The back plate of a disc brake pad; inner and outer pads use the same one. Take the wheel's axis as origin, with y running out through the pad's middle. The carrier's abutments stand 60 mm to each side, each with a slot from y 118 to 131 that is 10 mm deep; spring strip 0.4 mm thick lines them, and the pad must still slide. The lining is 106 mm wide and reaches from y 101 to about 147. It is hot pressed on to the plate and must not shear off. A 54 mm piston centred at y 119 presses one pad, two fingers 33 mm either side of the middle press the other, with 22.9 kN. Drag is 9.2 kN a pad. The caliper's bridge is at 151 mm radius. Hot, wet and salty; 80,000 a year.

A flat blank does the whole job, so the plate is S355, 5 mm thick, blanked and pierced in one stroke and painted.

An ear at each end hangs in the carrier's slot. Every guiding face stands 0.7 mm back from the carrier: 0.4 mm for the spring strip and 0.3 mm of play, so the pad slides without rattling far.

The drag goes into the trailing abutment through the end face below the ear and through the ear's tip. Their straight parts add up to about 12 mm, 60 mm² at this thickness, so 9.2 kN makes 150 MPa. S355 carries that with room to spare, but only once both faces bear. A blanked edge is not true enough for both to touch at once, so at first the ear's tip may take it all on 28 mm², which makes 330 MPa. That is just under the 355 MPa at which S355 yields cold; hot, the tip's edge may flatten slightly as it beds in, which the play allows.

Two 10 mm holes, 30 mm either side of the middle, let the lining compound flow in and key it to the plate. They can't hold it alone: 9.2 kN on their 157 mm² makes 59 MPa, several times what a lining compound bears. The bond over the rest of the lining's face, about 4,200 mm², must carry the drag, at 2.2 MPa. So the plate is blasted and coated with a hot-curing adhesive before the lining is pressed on, and painted only afterwards. The outer edge follows an arc that stays just under the bridge.

The part in CadQuery (millimetres):

```python
"""Pad plate."""

import cadquery as cq

PAD_T = 5
PAD_R = 147
PAD_PEGS = [(-30, 120), (30, 120)]
PAD_PEG_D = 10
ABUTMENT = 60
EAR_TIP = 70
EAR_SLOT = (118, 131)
CLIP_T = 0.4


def mirrored(corners):
    """The corners of the +x half, followed by their mirror images."""
    return corners + [(-x, *rest) for x, *rest in reversed(corners) if x]


PAD_PLAY = CLIP_T + 0.3
PAD_END, PAD_TIP = ABUTMENT - PAD_PLAY, EAR_TIP - PAD_PLAY
PAD_OUTLINE = mirrored([
    (10, 97, 3),
    (14, 94, 3),
    (48, 94, 5),
    (PAD_END, 108.5, 4),
    (PAD_END, EAR_SLOT[0] + PAD_PLAY, 2),
    (PAD_TIP, EAR_SLOT[0] + PAD_PLAY, 3),
    (PAD_TIP, EAR_SLOT[1] - PAD_PLAY, 3),
    (PAD_END - 4, EAR_SLOT[1] - PAD_PLAY, 2),
    (PAD_END - 6, 138, 3),
    (0, PAD_R + 10, 125),
])

part = cq.Workplane("XY").polyline([(x, y) for x, y, _ in PAD_OUTLINE]).close().extrude(-PAD_T)
for x, y, radius in PAD_OUTLINE:
    part = part.edges("|Z").edges(cq.selectors.NearestToPointSelector((x, y, -PAD_T / 2))).fillet(radius)

pegs = cq.Workplane("XY").pushPoints(PAD_PEGS).circle(PAD_PEG_D / 2).extrude(PAD_T, both=True)

result = part.cut(pegs)
```
